A drone's 10 kg battery is lowered by hand, in gloves, into a sheet-metal cradle. One guide on each side wall steers it onto its socket.

- Datum: the guide's foot on the cradle wall.
- The wall is flat, 2 mm thick, with 4.5 mm holes on the guide's centre line at 30 and 120 mm above the datum, for 4.2 by 13 mm thread-forming screws from outside.
- The pack has a groove 30.8 mm wide and 4.5 mm deep, whose floor stands 15.5 mm from the wall. When seated, the groove runs from 10 mm below the datum to 210 mm above it. Its mouth flares to 38 mm, with sides that lean 25 degrees, and the pack's bottom edge has a 3 mm chamfer.
- The pack must find its way when it arrives 10 mm off to either side, and slide without grease in dust and rain.
- Every gram counts in flight.
- 2,000 pieces a year.

The pack slides on this piece at every battery change, with no grease, so I choose acetal: it is slippery, and water hardly swells it. At 2,000 a year, bar sawn and milled in one set-up does without a mould.

The body is 30 mm wide and 15 mm thick, which leaves 0.4 mm at each side of the groove and 0.5 mm at its floor. It is 200 mm long, so it steers the pack over its last 200 mm.

Over the top 40 mm each edge tapers by 11 mm. The top is also mitred at 45 degrees, down to nothing at the wall, to centre the pack between the two walls. Where it enters the groove it is 14 mm wide. The pack's chamfer puts that place 3 mm up the mouth, which is 35.2 mm wide there, so it catches a pack 10.6 mm off. With a taper of 9 mm the guide would be 17 mm wide there, and catch a pack only 9.1 mm off, 0.9 mm short of the need.

Two slots, 18 mm wide, take out about a third of the weight. They stop 7 mm short of the 3.4 mm screw holes. The screws bite 11 mm deep.

CAD program (build123d, mm):

```python
"""Battery guide."""

from functools import cache
from build123d import *

PILOT = {2.9: 2.4, 4.2: 3.4}  # holes for thread-forming screws
GUIDE_W, GUIDE_T, GUIDE_Z, GUIDE_L, GUIDE_SCREWS = 30, 15, 260, 200, (290, 380)
GUIDE_TAPER, GUIDE_SLOT_W, GUIDE_SLOTS = (11, 40), 18, [(48, 102), (138, 160)]


def rod(d, start, way, length):
    return Solid.make_cylinder(d / 2, length, Plane(start, z_dir=way))


GUIDE_EDGE = [(GUIDE_W / 2, 0), (GUIDE_W / 2, GUIDE_L - GUIDE_TAPER[1]), (GUIDE_W / 2 - GUIDE_TAPER[0], GUIDE_L)]


@cache
def make_battery_guide():
    with BuildPart() as guide:
        with BuildSketch(Plane.XZ):  # the mitred top leads the battery in
            Polygon((-GUIDE_T, 0), (0, 0), (0, GUIDE_L), (-GUIDE_T, GUIDE_L - GUIDE_T), align=None)
        extrude(amount=GUIDE_W / 2, both=True)
        with BuildSketch(Plane.YZ):  # and so do its tapered edges
            Polygon(*GUIDE_EDGE, *[(-y, z) for y, z in GUIDE_EDGE[::-1]], align=None)
            for low, high in GUIDE_SLOTS:
                SlotCenterPoint((0, (low + high) / 2), (0, high), GUIDE_SLOT_W, mode=Mode.SUBTRACT)
        extrude(amount=-GUIDE_T, mode=Mode.INTERSECT)
        add([rod(PILOT[4.2], (0, 0, z - GUIDE_Z), (-1, 0, 0), GUIDE_T) for z in GUIDE_SCREWS], mode=Mode.SUBTRACT)
    return guide.part


result = make_battery_guide()
```
